A hollow-shaft encoder rides on a servo motor's shaft by its own small bearings. Its body must not turn, yet it has to follow the shaft's run-out, up to about 0.05 mm, without loading those bearings. Please design the link between body and motor.

Measured from the shaft's axis:
- The encoder's nose is 22 mm square, with four M2 threads at radius 11.3 on its diagonals. A 14 mm hub turns in its middle.
- The motor offers two seats with M3 threads, 29.5 mm to the left and right, nearly level with the nose's face.
- All of it must lie within a 67 mm circle.

At assembly the body is turned up to 15° either way to trim the commutation, then locked. The only torque is the drag of the encoder's bearings. The shaft also grows lengthways as it warms. Volume is 20,000 a year.

The link must be soft sideways and stiff in rotation. A flat spring does this in one stamping, from hard 301 stainless strip 0.38 mm thick.

A 22 mm square hub matches the encoder's nose. Two links along one axis join it to a square frame, and two along the other join the frame to the ears. Sideways motion bends one pair; torque pulls and pushes them along their length.

Each link is 1.5 mm wide and about 24 mm long. A pair gives 2 × 12EI/L³, roughly 30 to 38 N/mm, so 0.05 mm of run-out loads the bearings with under 2 N. Thin sheet also yields to the shaft's growth.

The ears carry arc slots 3.4 mm wide at radius 29.5, which let the body turn 15° either way under M3 screws. They end at radius 33.1, inside the room given. A 15 mm hole clears the hub.

The part in FreeCAD (millimetres):

```python
"""Encoder spring. Two links along X join its hub to a frame, and two along Y join the frame to the ears. The links bend with the shaft's
growth and run-out, and take torque along their length. The ears' slots trim the commutation angle."""

import math
import FreeCAD as App
import Part
from FreeCAD import Vector

NOSE_W = 22
NOSE_SCREW_R = 11.3
NOSE_SCREW_ANGLE = 45
SPRING_T = 0.38
SPRING_EAR_R = 29.5
SPRING_EAR_W = 7.2
SPRING_SLOT_W = 3.4
SPRING_BORE, SPRING_LINK, SPRING_GAP, SPRING_FRAME, SPRING_ROOT = 15, 1.5, 1.5, 5, 3
SPRING_TRIM = 15  # degrees either way in the ears' slots: 60 electrical


def polar(r, angle):
    return r * math.cos(math.radians(angle)), r * math.sin(math.radians(angle))


def outline(points):
    """A closed plate through (x, y)."""
    corners = [Vector(x, y, 0) for x, y in points]
    return Part.Face(Part.makePolygon(corners + corners[:1])).extrude(Vector(0, 0, SPRING_T))


def square(width):
    """A square plate centred on the axis."""
    return Part.makeBox(width, width, SPRING_T, Vector(-width / 2, -width / 2, 0))


def slot_arcs(width):
    """A round-ended slot along each ear's arc."""
    inner, outer = SPRING_EAR_R - width / 2, SPRING_EAR_R + width / 2
    tip = Vector(*polar(SPRING_EAR_R, SPRING_TRIM)) + Vector(*polar(width / 2, SPRING_TRIM + 90))
    a, b = Vector(*polar(outer, -SPRING_TRIM)), Vector(*polar(outer, SPRING_TRIM))
    c, d = Vector(*polar(inner, SPRING_TRIM)), Vector(*polar(inner, -SPRING_TRIM))
    arcs = [Part.Arc(a, Vector(outer, 0, 0), b), Part.Arc(b, tip, c),
            Part.Arc(c, Vector(inner, 0, 0), d), Part.Arc(d, Vector(tip.x, -tip.y, 0), a)]
    slot = Part.Face(Part.Wire([arc.toShape() for arc in arcs])).extrude(Vector(0, 0, SPRING_T))
    return [slot, slot.rotated(Vector(0, 0, 0), Vector(0, 0, 1), 180)]


hub, step = NOSE_W / 2, SPRING_GAP + SPRING_LINK
window = hub + step + SPRING_GAP
frame, ear_end = window + SPRING_FRAME, polar(SPRING_EAR_R, -SPRING_TRIM)
inner_link = [(-hub, 0), (SPRING_ROOT - hub, 0), (SPRING_ROOT - hub, hub + SPRING_GAP), (window, hub + SPRING_GAP), (window, hub + step), (-hub, hub + step)]
outer_link = [(frame, frame), (frame, frame - SPRING_ROOT), (frame + SPRING_GAP, frame - SPRING_ROOT), (frame + SPRING_GAP, ear_end[1] - SPRING_ROOT),
              (ear_end[0], ear_end[1] - SPRING_ROOT), ear_end, (frame + step, ear_end[1]), (frame + step, frame)]

parts = [square(NOSE_W)]
for side in (1, -1):
    parts += [outline([(x, side * y) for x, y in inner_link]), outline([(side * x, y) for x, y in outer_link])]
parts += slot_arcs(SPRING_EAR_W)
spring = square(2 * frame).cut(square(2 * window)).multiFuse(parts).removeSplitter()

corners = [e for e in spring.Edges if e.BoundBox.ZLength > SPRING_T / 2 and abs(e.CenterOfMass.x) < frame + step + 0.01]
spring = spring.makeFillet(0.5, corners)

holes = slot_arcs(SPRING_SLOT_W)
holes.append(Part.makeCylinder(SPRING_BORE / 2, SPRING_T))
for i in range(4):
    holes.append(Part.makeCylinder(1.2, SPRING_T, Vector(*polar(NOSE_SCREW_R, NOSE_SCREW_ANGLE + 90 * i))))

result = spring.cut(holes)
Part.show(result)
```
